- The raised centre of a cooling unit's front door. It carries the display and leaves the space behind it vented.
- Datum: x from the door's centreline, y from the cabinet frame (negative is outwards), z from the door's lower edge. Door height 570.
- Door stiles meet it at x ±215, from y −9 to −27. End caps 1.2 thick close it at top and bottom.
- It may stand out to y −102.
- Display housing, 203 × 221, sits on a flat front centred at z 147.5. Four 2.9 screws hold it from behind, at ±91 and ±70 from that centre. The circuit board's rear parts need 162 × 160 clear, centred 9 below it.
- A display cable enters from the hinge side (negative x) at y −17, z 80, through an 8 mm grommet.
- No 12 mm finger may pass.
- Indoors; 1,500 a year.

One folded sheet can make the whole shape: a flat front 336 mm wide for the display, two slanted flanks, and an 18 mm flange at each side for welding to the stiles. I use 1.21 mm mild steel, 567.6 mm tall, so that it fits between the two end caps.

The vents go in the flanks, where the display doesn't cover them. Each has 12 columns and 63 rows of hexagons, 5.9 mm across at 7.17 mm pitch. That leaves webs of 1.27 mm, just over the sheet's thickness, which punch without tearing, and 68% open area. The field is about 75 mm wide on an 88.5 mm flank, so the cells stay clear of the folds.

The front has a window for the board's rear parts and four 3.3 mm screw holes. The turret punches everything flat; folding, welding and powder coat follow.

The model, in CadQuery:

```python
"""Nose. Here z runs from the floor: the door's lower edge is at z = 1430."""

from math import atan2, cos, radians, tan
import cadquery as cq

SKIN = 1.21
BUSH_HOLE = 8
HEIGHT = 2000
FACE = 27
NOSE_Y, NOSE_BASE, NOSE_FRONT, NOSE_BACK = -102, 215, 168, -9
DOOR_Z, PANEL_TOP, KICK = 1430, 1426, 112
GRILLES, GRILLE_ROWS = 3, 61
GRILLE_H = (PANEL_TOP - KICK - 2 * SKIN) / GRILLES
HEX_PITCH = GRILLE_H / GRILLE_ROWS
NOSE_HEX, NOSE_COLUMNS, NOSE_ROWS = 5.9, 12, 63
BEZEL_Z = 1577.5
DISPLAY_BOARD = (160, 162)
DISPLAY_BOARD_Y = -11
DOOR_BOSSES = [(x, y) for x in (-91, 91) for y in (-70, 70)]


def honeycomb(columns, rows, z, pitch):
    return [((c - (columns - 1) / 2) * pitch * cos(radians(30)), z + (r + c % 2 / 2) * pitch) for c in range(columns) for r in range(rows)]


NOSE = [(-NOSE_BASE, NOSE_BACK), (-NOSE_BASE, -FACE), (-NOSE_FRONT, NOSE_Y), (NOSE_FRONT, NOSE_Y), (NOSE_BASE, -FACE), (NOSE_BASE, NOSE_BACK)]


def block(corners, radius):
    """A solid nose with rounded bends."""
    return (
        cq.Workplane("XY", origin=(0, 0, DOOR_Z + SKIN))
        .polyline(corners)
        .close()
        .extrude(HEIGHT - DOOR_Z - 2 * SKIN)
        .edges("|Z and (not >Y)")
        .fillet(radius)
    )


def vent_row(width, bottom, top, cells, across, t):
    """A strip of sheet between two heights, with the cells that reach into it."""
    holes = cq.Workplane().pushPoints(cells).polygon(6, across / cos(radians(30))).extrude(2 * t, both=True)
    return cq.Workplane().center(0, (bottom + top) / 2).rect(width, top - bottom).extrude(-t).cut(holes)


def perforated(part, faces, cells, across, pitch, t):
    """Lets each field of cells into the sheet as a stack of like rows."""
    heights = [z for x, z in cells if x == cells[0][0]]
    width, levels = 2 * cells[-1][0] + 1.2 * across, [heights[0] - pitch / 2, *heights[1:], heights[-1] + pitch]
    rows = []
    for a, b in zip(levels, levels[1:]):
        reached = [(x, z) for x, z in cells if a - across / 2 < z < b + across / 2]
        rows.append(vent_row(width, a, b, reached, across, t).solids().val())
    for face in faces:
        window = (
            cq.Workplane(face)
            .center(0, (levels[0] + levels[-1]) / 2)
            .rect(width, levels[-1] - levels[0])
            .extrude(1.5 * t, both=True)
        )
        sheet = cq.Workplane().newObject([row.moved(cq.Location(face)) for row in rows])
        part = part.cut(window, clean=False).union(sheet, clean=False, glue=True)
    return part


# The bent sheet
slope = atan2(NOSE_BASE - NOSE_FRONT, -FACE - NOSE_Y)
side_y = -FACE + SKIN * tan(slope / 2)
front_x = NOSE_FRONT - SKIN * tan((radians(90) - slope) / 2)
inside = [
    (-NOSE_BASE + SKIN, NOSE_BACK),
    (-NOSE_BASE + SKIN, side_y),
    (-front_x, NOSE_Y + SKIN),
    (front_x, NOSE_Y + SKIN),
    (NOSE_BASE - SKIN, side_y),
    (NOSE_BASE - SKIN, NOSE_BACK),
]
part = block(NOSE, 2 * SKIN).cut(block(inside, SKIN))

# Display window, the housing's screw holes and the hole for the cable's grommet
display = cq.Workplane("XZ", origin=(0, NOSE_Y, BEZEL_Z))
part = (
    part.cut(
        display.center(0, DISPLAY_BOARD_Y + 2)
        .rect(DISPLAY_BOARD[0] + 2, DISPLAY_BOARD[1] - 2)
        .extrude(3, both=True)
    )
    .cut(display.pushPoints(DOOR_BOSSES).circle(3.3 / 2).extrude(6, both=True))
    .cut(cq.Workplane("YZ", origin=(-NOSE_BASE, -17, 1510)).circle(BUSH_HOLE / 2).extrude(6, both=True))
)

# Vents in the two slanting faces
nose_faces = [
    cq.Plane(
        origin=((a[0] + b[0]) / 2, (a[1] + b[1]) / 2, 0),
        xDir=(b[0] - a[0], b[1] - a[1], 0),
        normal=(b[1] - a[1], a[0] - b[0], 0),
    )
    for a, b in (NOSE[1:3], NOSE[3:5])
]
vents = honeycomb(NOSE_COLUMNS, NOSE_ROWS, DOOR_Z + 15, HEX_PITCH)

result = perforated(part, nose_faces, vents, NOSE_HEX, HEX_PITCH, SKIN)
```
